Beside the boom of a toy crane sits the operator's cabin, one for each of 100,000 trucks a year. Measured from the slewing axis (x forward, y left) and up from the plate it stands on: a cheek of the turret reaches y 16.2, the turret's housing ends at x −10.3, and the plate's edges are at x 53 and y 35.5. In the lowest 10 mm the space ahead of x 3 is free inwards to y 8. The plate has 2.9 mm holes at (19, 14) and (40, 14), reached from below, for 2.6 x 8 mm tapping screws. A clear liner, 1.3 mm thick, fills the cabin's inside as its panes. Children take hold of the cabin, with pulls of up to 90 N, and drop the truck.

A cup open at the bottom lets the clear liner slide in from below, and the plate then shuts it in, so the panes need no fixing. I mould the cup in ABS with 1.5 mm walls. It is 61.5 mm long, 18.6 mm wide and 54 mm high, with a roof and nose drawn as two arcs and edges rounded for small hands.

Both flanks have a window, the outer one with a pillar, and the windscreen runs up into the roof. A notch at the rear foot clears the liner's gate mark.

The holes in the plate lie outside the cabin's footprint. Two screw bosses, 8 mm high, therefore stand on the outside of the inner flank, where the boom leaves room. The price is that the cabin is held along one edge only. An upward pull tilts it and pries at the bosses, so 90 N has to be tried on samples.

CAD program (CadQuery, mm):

```python
"""Cabin. x and y run from the slewing axis; the top of the plate it stands on is at z = 63."""

import math
import cadquery as cq

WALL, DEEP = 1.5, 0.6  # DEEP: the draft of flanks, windscreen, bosses and pilots, in degrees
BOSS = 5.4
PILOT = 2.1
BASE_TOP = 63
CABIN_SCREWS = [(19, 14), (40, 14)]
CABIN_Y, CABIN_REAR = (16.4, 35), -10

middle = sum(CABIN_Y) / 2
width = CABIN_Y[1] - CABIN_Y[0]


def chord(radius, heading, turn=88):
    """The step from end to end of an arc that sets off at heading and turns clockwise."""
    length = 2 * radius * math.sin(math.radians(turn / 2))
    angle = math.radians(heading - turn / 2)
    return length * math.cos(angle), length * math.sin(angle)


def cabin_body(t):
    heading = math.degrees(math.atan2(94 - BASE_TOP, 1))
    flanks = (
        cq.Workplane("XY", origin=(25, middle, BASE_TOP))
        .rect(90, width - 2 * t)
        .extrude(130 - BASE_TOP, taper=DEEP)
    )
    return (
        cq.Workplane("XZ")
        .moveTo(51.5 - t, BASE_TOP)
        .lineTo(CABIN_REAR + t, BASE_TOP)
        .lineTo(CABIN_REAR + 1 + t, 94)
        .tangentArcPoint(chord(24 - t, heading))  # roof
        .tangentArcPoint(chord(36 - t, heading - 88))  # nose
        .close()
        .extrude(50, both=True)
        .intersect(flanks)
        .faces("<Y or >Y")
        .edges()
        .filter(lambda e: e.Center().z > BASE_TOP + 1)
        .fillet(3.4 - t)
    )


# Screw bosses
boss_height = 8
flare = boss_height * math.tan(math.radians(DEEP))
boss_r, pilot_r = (BOSS + 0.2) / 2, PILOT / 2
screws = cq.Workplane("XY", origin=(0, 0, BASE_TOP)).pushPoints(CABIN_SCREWS)
bosses = screws.eachpoint(cq.Solid.makeCone(boss_r + flare, boss_r, boss_height))
pilots = screws.eachpoint(cq.Solid.makeCone(pilot_r - flare, pilot_r, boss_height))

# A notch for the glazing's gate mark
notch = (
    cq.Workplane("XY", origin=(CABIN_REAR + 1, middle, BASE_TOP))
    .rect(4, 5)
    .extrude(2.5, taper=5)
)

# Side window: corners (x, z, radius)
corners = [(1.5, 90, 1), (-1.5, 98, 2), (4.5, 111.5, 3), (30, 111.5, 26), (43, 90, 1)]
window = cq.Workplane("XZ").polyline([c[:2] for c in corners]).close().extrude(-3)
for x, z, r in corners:
    window = window.edges(cq.selectors.NearestToPointSelector((x, 1.5, z))).fillet(r)
pillar = cq.Workplane("XY").box(5, 3, 40, centered=False).translate((15, 0, 80))

# Windscreen, widening upwards from z = 78
spread = (125 - 78) * math.tan(math.radians(DEEP))
windscreen = (
    cq.Workplane("XY", origin=((29 + 60) / 2, middle, 125))
    .rect(60 - 29 + 2 * spread, width - 2 * 4.2 + 2 * spread)
    .extrude(78 - 125, taper=DEEP)
)

result = (
    cabin_body(0)
    .union(bosses)
    .cut(pilots)
    .cut(cabin_body(WALL))
    .cut(notch)
    .cut(window.translate((0, CABIN_Y[0], 0)))
    .cut(window.cut(pillar).translate((0, CABIN_Y[1] - 3, 0)))
    .cut(windscreen)
)
```
